Soldering tips wear out and are changed at the machine, often while still warm. This piece holds the tip on the end of the iron's barrel. Heights are from the barrel's end face, in mm.

- The barrel is stainless steel with an M12 × 1 outside thread, 8 long. At 10 up it widens to 13.
- The tip has a collar, 10.5 across and 3 thick, which must be pressed against the barrel's end.
- Below the collar the tip is 9 across down to −8, then tapers to its point at −24. The taper must stay free.
- Working temperature about 300 °C, with flux and solder spatter.
- A fitter must be able to hold it with a thin spanner.
- Make 400 a year, plus spares.

At 300 °C among flux, plating and aluminium are poor choices, so the nut is turned from stainless 303 and passivated. It also expands with the barrel, so it stays tight as the iron heats.

Inside there are three steps. An M12 × 1 thread takes the barrel. An 11 mm bore gives the collar room. A lip with a 9.2 mm opening lies 3 mm below the barrel's end and pushes the collar home. The top of the nut stops at 9 mm, 1 mm short of the barrel's wider part, so it clamps the tip and never the barrel.

Outside it is 16 mm across and narrows to 13 mm at the foot, 2 mm above the tip's taper. Two flats, 14 mm apart and about 6 mm high, take the spanner. A shallow ring groove runs above them. Stainless on stainless can gall when hot, so the thread needs a high-temperature paste at each change.

The part in build123d (millimetres):

```python
"""Tip nut."""

from build123d import *

LEFT, RIGHT = -1, 1
HAND = {LEFT: "left", RIGHT: "right"}
TIP_COLLAR = 3
TIP_NUT_FLATS = 1
AXES = {"+X": (1, 0, 0), "-X": (-1, 0, 0), "+Y": (0, 1, 0), "-Y": (0, -1, 0), "+Z": (0, 0, 1), "-Z": (0, 0, -1)}
HANGING = (Align.CENTER, Align.CENTER, Align.MAX)
CUT = Mode.SUBTRACT


def on(side, level, points=((0, 0),)):
    """Places on the face that looks toward side; the points give the other two coordinates."""
    k = "XYZ".index(side[1])
    return [Plane((*p[:k], level, *p[k:]), x_dir=AXES["+X" if k else "+Y"], z_dir=AXES[side]).location for p in points]


def block(x, y, z, mode=Mode.ADD):
    with Locations((sum(x) / 2, sum(y) / 2, sum(z) / 2)):
        Box(abs(x[1] - x[0]), abs(y[1] - y[0]), abs(z[1] - z[0]), mode=mode)


def span(size, middle=0):
    return (middle - size / 2, middle + size / 2)


def bore(places, d, depth):
    """A hole with a flat floor, or right through; at a thread's major diameter it is tapped."""
    with Locations(places):
        Cylinder(d / 2, depth, align=HANGING, mode=CUT)


def turned(*profile):
    """Revolves an outline of (diameter, z) points about Z."""
    with BuildSketch(Plane.XZ) as half:
        Polygon((0, profile[0][1]), *[(d / 2, z) for d, z in profile], (0, profile[-1][1]), align=None)
    revolve(half.sketch, Axis.Z)


with BuildPart() as p:
    turned((13, -6), (16, -4), (16, 2), (15, 2), (15, 3.1), (16, 3.1), (16, 8.5), (15, 9))  # a ring groove above its flats
    bore(on("+Z", 9), 9.2, 15)
    bore(on("+Z", 9), 11, 9 + TIP_COLLAR)
    bore(on("+Z", 9), 12, 10.4)  # M12 x 1
    for s in HAND:
        block((s * 7, s * 9), span(12), (-6, TIP_NUT_FLATS), CUT)  # spanner flats

result = p.part
```
